Our exchangeable traction battery weighs 5.4 t and is carried in and out from the side on lifting arms. Under its floor we need four members that take those arms and also hold up the floor.

Each runs across the battery between two end plates whose inner faces are 2,932 mm apart. The plates have openings for the arms, 95 wide and 105 high with 20 mm corners, and the member is centred on them. The floor's underside is 60 mm above the openings' centre, and the member is welded to it and to the end plates. An arm must slide in without catching on anything behind the opening. When the battery hangs in the vehicle it is held near the end plates, so each member carries a quarter of the weight across the full width. The underside gets wet. 160 a year.

A member that must be both a beam and a sleeve is best bought as box tube, so I saw it from 120 by 120 by 6 mm S355 section. The only other work is to drill its three drains.

The height of 120 puts the upper face directly against the floor when the tube is centred on the openings. Inside it measures 108 by 108. The walls therefore stand back 6.5 mm at the sides and 1.5 mm above and below the opening, and an arm that has passed the end plate finds no edge to hit.

Below the opening, though, the same 1.5 mm makes a sill that holds water back. Without a drain, nearly half a litre of spray could stand in the tube and rust it from inside. Three 12 mm holes therefore go through its lower wall, one in the middle and one 50 mm from each end, with the burrs taken off inside so that no arm catches on them.

A quarter of 5.4 t is 13.2 kN. Spread over 2.93 m between the ends it bends the tube with 13.2 × 2.93 / 8 = 4.8 kNm. With its rounded corners the section modulus is about 94,000 mm³, so the stress is 51 MPa, without counting the floor. The drain in the middle raises it to 55 MPa, and to about 170 MPa right at the hole's edge, where S355 yields at 355 MPa. Both ends are cut square at 2,932 mm for the welds.

The part in FreeCAD (millimetres):

```python
"""Pack tube."""

import math

import FreeCAD as App
import Part
from FreeCAD import Vector

PACK_X = 1475
PACK_T = 6
PACK_FACE_T = 3
PACK_IN = PACK_X - PACK_FACE_T - PACK_T
POCKET = 120
POCKET_WALL = 6
DRAIN_D, DRAIN_XS = 12, (50 - PACK_IN, 0, PACK_IN - 50)  # in the lower wall; deburred inside, where the arms slide


def rounded_rectangle(w, h, r):
    """Face in y and z, centred on the x axis."""
    y, z = w / 2, h / 2
    m = r * (1 - math.sqrt(0.5))  # from the sharp corner to the middle of the arc, in y and in z
    return Part.Face(Part.Wire([
        Part.LineSegment(Vector(0, r - y, -z), Vector(0, y - r, -z)).toShape(),
        Part.Arc(Vector(0, y - r, -z), Vector(0, y - m, m - z), Vector(0, y, r - z)).toShape(),
        Part.LineSegment(Vector(0, y, r - z), Vector(0, y, z - r)).toShape(),
        Part.Arc(Vector(0, y, z - r), Vector(0, y - m, z - m), Vector(0, y - r, z)).toShape(),
        Part.LineSegment(Vector(0, y - r, z), Vector(0, r - y, z)).toShape(),
        Part.Arc(Vector(0, r - y, z), Vector(0, m - y, z - m), Vector(0, -y, z - r)).toShape(),
        Part.LineSegment(Vector(0, -y, z - r), Vector(0, -y, r - z)).toShape(),
        Part.Arc(Vector(0, -y, r - z), Vector(0, m - y, m - z), Vector(0, r - y, -z)).toShape(),
    ]))


def box_tube(w, h, wall):
    """Section of an EN 10219 tube."""
    outer = rounded_rectangle(w, h, 2 * wall)
    inner = rounded_rectangle(w - 2 * wall, h - 2 * wall, wall)
    return outer.cut(inner).Faces[0]


section = box_tube(POCKET, POCKET, POCKET_WALL)
tube = section.translated(Vector(-PACK_IN, 0, 0)).extrude(Vector(2 * PACK_IN, 0, 0))
drains = [
    Part.makeCylinder(DRAIN_D / 2, 2 * POCKET_WALL, Vector(x, 0, -POCKET / 2 - POCKET_WALL / 2))
    for x in DRAIN_XS
]

result = tube.cut(drains)
Part.show(result)
```
